A child must be able to change this toy aircraft's battery with finger and thumb, under 10 N, and never touch its wires. Your part carries the cell and closes the tail.

Datum: floor under the aircraft's centre, nose +y, mm. The bay is 28.4 wide with its floor at z 0.8, open at the tail (y -59) and stopped at y 17.5. The lower shell's end is raked 15 degrees, from y -59 at z 19 forward to y -54 at the bay's floor, which leaves room beside the door for grips and fingers. Its roof is at z 12 from y 17.5 back to -37; behind that the way is free up to the upper shell at z 19. On the +x side the lower shell offers a catch face at y -54.3, outward from x 14.2.

The cell is a soft pouch, 25 x 43 x 9, centred at y -5.5, and must be free to swell 1 mm upward. Its plug has a collar 8.6 wide and 2.5 long at y -41.3, and enters a fixed socket whose mouth is at y -36, underside z 12.9. The part comes out completely for charging. 200,000 a year.

If the door is the end of a drawer, pulling the door also pulls the plug, and the wires stay slack in a channel behind the cell. ABS suits it, since the latch must flex and the colour can be moulded in.

The floor is 1 mm thick, with a large window. The cell is taped to the ledges round it, between end walls that rise only to z 4.4, so nothing reaches over the pouch. Two posts run under the bay's roof and keep the drawer level. The plug's collar drops into a slot between shoulders, which take the push and pull.

The latch is a side wall cut free for 22.5 mm, 2 mm thick and about 11 high. Its barb overlaps the catch by about 0.9 mm, and I estimate 5 N to free it; the plug's grip adds to that. The 1.8 mm slit beside it stops a child from overbending it. Grips stand 2.4 mm out on both sides for the pinch and pull.

The model, in CadQuery:

```python
"""Battery door. The door is the end of a drawer, which carries the cell under the middle of the aircraft and pushes its plug home.

The cell is stuck to the floor's ledges with double-sided tape, and nothing of the drawer reaches over it.
Finger and thumb pinch its two grips, which frees the latch, and draw it out; the cell is charged in it"""

import math
import cadquery as cq

SEAM = 19  # height of the joint between the shells
WALL = 0.8
RIB = 0.9
DRAFT = 1
SEAT_DRAFT = 0.6
TAIL = -59
CELL_WIDE, CELL_LONG, CELL_HIGH, CELL_Y, CELL_PLAY = 25, 43, 9, -5.5, 0.3
CELL_FRONT, CELL_REAR = CELL_Y + CELL_LONG / 2, CELL_Y - CELL_LONG / 2
DOOR_TOP = SEAM - 0.3
DOOR_RETURN = 7
TRAY_Z, TRAY_FLOOR, TRAY_WALL, TALL_WALL, TRAY_SIDE, TRAY_TOP, TRAY_LEDGE = WALL + 0.1, 1, 1.2, 1.5, 4.4, 11.8, 3.5
CELL_Z = TRAY_Z + TRAY_FLOOR
DOOR_HALF, TRAY_FRONT = CELL_WIDE / 2 + CELL_PLAY + TRAY_WALL, CELL_FRONT + CELL_PLAY + TRAY_WALL
POST_LONG, POST_THICK = 5, 1.4  # a post on each side of the drawer runs under the roof
CELL_SWELL = 1.1  # free over the whole pouch, for its tolerance and for a tenth of growth
ROOF_Z = CELL_Z + CELL_HIGH + CELL_SWELL
JAMB_Y = -54.3
LATCH_WIDE = 2
LATCH_SLIT = 1.8
LATCH_ROOT = -36.5
LATCH_Z = 7
LATCH_BARB = 1.15
LATCH_LEAD = 2.8
GRIP_LIP, GRIP_THICK, GRIP_TOP = 2.4, 1.5, 9
CELL_SOCKET = (7.4, 8, 4.2)  # a 9 A battery socket of the BT2.0 kind, as a keyed block: width, length, height
CELL_SOCKET_Y = -32
PLUG_PLAY = 0.05
PLUG_COLLAR = (8.6, 2.5, -41.3)  # width, length, y
BOX_REAR = CELL_SOCKET_Y - CELL_SOCKET[1] / 2 - 0.1 - RIB


def tan(degrees):
    return math.tan(math.radians(degrees))


def rib(long, wide, free, root, y):
    """A drafted rib or blade of steel at y, long by wide at its free end."""
    grow = 2 * abs(root - free) * tan(DRAFT)
    plane = cq.Plane((0, y, root), (1, 0, 0), (0, 0, free - root))
    return cq.Workplane(plane).rect(long + grow, wide + grow).extrude(abs(root - free), taper=DRAFT)


def tray_wall(xs, ys, top):
    """A drafted wall of the drawer, by the rectangle that it stands on."""
    return (
        cq.Workplane("XY", origin=(sum(xs) / 2, sum(ys) / 2, TRAY_Z))
        .rect(abs(xs[1] - xs[0]), abs(ys[1] - ys[0]))
        .extrude(top - TRAY_Z, taper=SEAT_DRAFT)
    )


inner, latch, rear = DOOR_HALF - TRAY_WALL, DOOR_HALF - LATCH_WIDE, CELL_REAR - CELL_PLAY
edge, channel, plug_z = latch - LATCH_SLIT, CELL_SOCKET[0] / 2 - 0.6, ROOF_Z + RIB + 0.6 + PLUG_PLAY
catch, (_, collar_long, collar_y) = JAMB_Y + 0.25, PLUG_COLLAR

# windows in the floor, and the slit beside the latch
cell_window = (
    cq.Workplane("XY", origin=(0, CELL_Y, TRAY_Z))
    .box(2 * (DOOR_HALF - TRAY_LEDGE), CELL_LONG - TRAY_LEDGE - 1, TRAY_FLOOR, centered=(True, True, False))
    .edges("|Z")
    .fillet(2)
)
rear_window = (
    cq.Workplane("XY", origin=(-DOOR_HALF + TRAY_LEDGE - 1, TAIL + DOOR_RETURN, TRAY_Z))
    .box(DOOR_HALF - TRAY_LEDGE - channel - 1, rear - TAIL - DOOR_RETURN - 3, TRAY_FLOOR, centered=False)
    .edges("|Z")
    .fillet(1.5)
)
slit = (
    cq.Workplane("XY", origin=(0, 0, TRAY_Z))
    .polyline([
        (edge, TAIL - 1),
        (latch, TAIL - 1),
        (latch, LATCH_ROOT),
        (channel + 2, LATCH_ROOT),
        (channel + 2, TAIL + DOOR_RETURN),
        (edge, TAIL + DOOR_RETURN),
    ])
    .close()
    .extrude(TRAY_FLOOR)
)

door = (
    tray_wall((-DOOR_HALF, DOOR_HALF), (TAIL, TRAY_FRONT), CELL_Z)
    .cut(cell_window)
    .cut(rear_window)
    .cut(slit)
    .union(tray_wall((-DOOR_HALF, DOOR_HALF), (TRAY_FRONT - TRAY_WALL, TRAY_FRONT), TRAY_SIDE))
    .union(tray_wall((-DOOR_HALF, edge), (TAIL, TAIL + TALL_WALL), DOOR_TOP))  # the door itself
    .union(tray_wall((-DOOR_HALF, TALL_WALL - DOOR_HALF), (TAIL, TAIL + DOOR_RETURN), DOOR_TOP))
)
for way in (-1, 1):
    door = (
        door.union(tray_wall((way * inner, way * DOOR_HALF), (TAIL, TRAY_FRONT), TRAY_SIDE))
        .union(tray_wall((way * channel, way * DOOR_HALF), (rear - TRAY_WALL, rear), TRAY_SIDE))
        .union(tray_wall((way * (DOOR_HALF - POST_THICK), way * DOOR_HALF), (CELL_Y - POST_LONG / 2, CELL_Y + POST_LONG / 2), TRAY_TOP))
        .union(tray_wall((way * channel, way * (channel + TALL_WALL)), (TAIL, rear), TRAY_SIDE))  # a channel for the cell's leads, and the plug's seat
        .union(tray_wall((way * channel, way * (channel + TALL_WALL)), (collar_y - 4, BOX_REAR - 0.3), plug_z + 3))
        .union(tray_wall((way * inner, way * (DOOR_HALF + GRIP_LIP)), (TAIL, TAIL + GRIP_THICK), GRIP_TOP))
    )

# its barb: square behind, with a lead-in ahead
barb = (
    cq.Workplane("XY", origin=(0, 0, LATCH_Z))
    .polyline([
        (inner, catch),
        (DOOR_HALF + LATCH_BARB, catch),
        (DOOR_HALF + LATCH_BARB, catch + 0.5),
        (DOOR_HALF - 0.2, catch + 0.5 + LATCH_LEAD),
        (inner, catch + 0.5 + LATCH_LEAD),
    ])
    .close()
    .extrude(TRAY_TOP - LATCH_Z)
)

door = (
    door.cut(rib(2 * channel + 4, collar_long + 0.1, plug_z, SEAM, collar_y))
    .union(tray_wall((latch, DOOR_HALF), (TAIL, LATCH_ROOT + GRIP_THICK), TRAY_TOP))  # the latch, whose slit stops it from being overbent
    .union(tray_wall((latch, DOOR_HALF), (TAIL, TAIL + 3), DOOR_TOP))
    .union(tray_wall((inner, DOOR_HALF), (LATCH_ROOT, rear), TRAY_TOP))
    .union(tray_wall((channel, DOOR_HALF), (LATCH_ROOT, LATCH_ROOT + GRIP_THICK), TRAY_TOP))
    .union(barb)
)

result = door
```
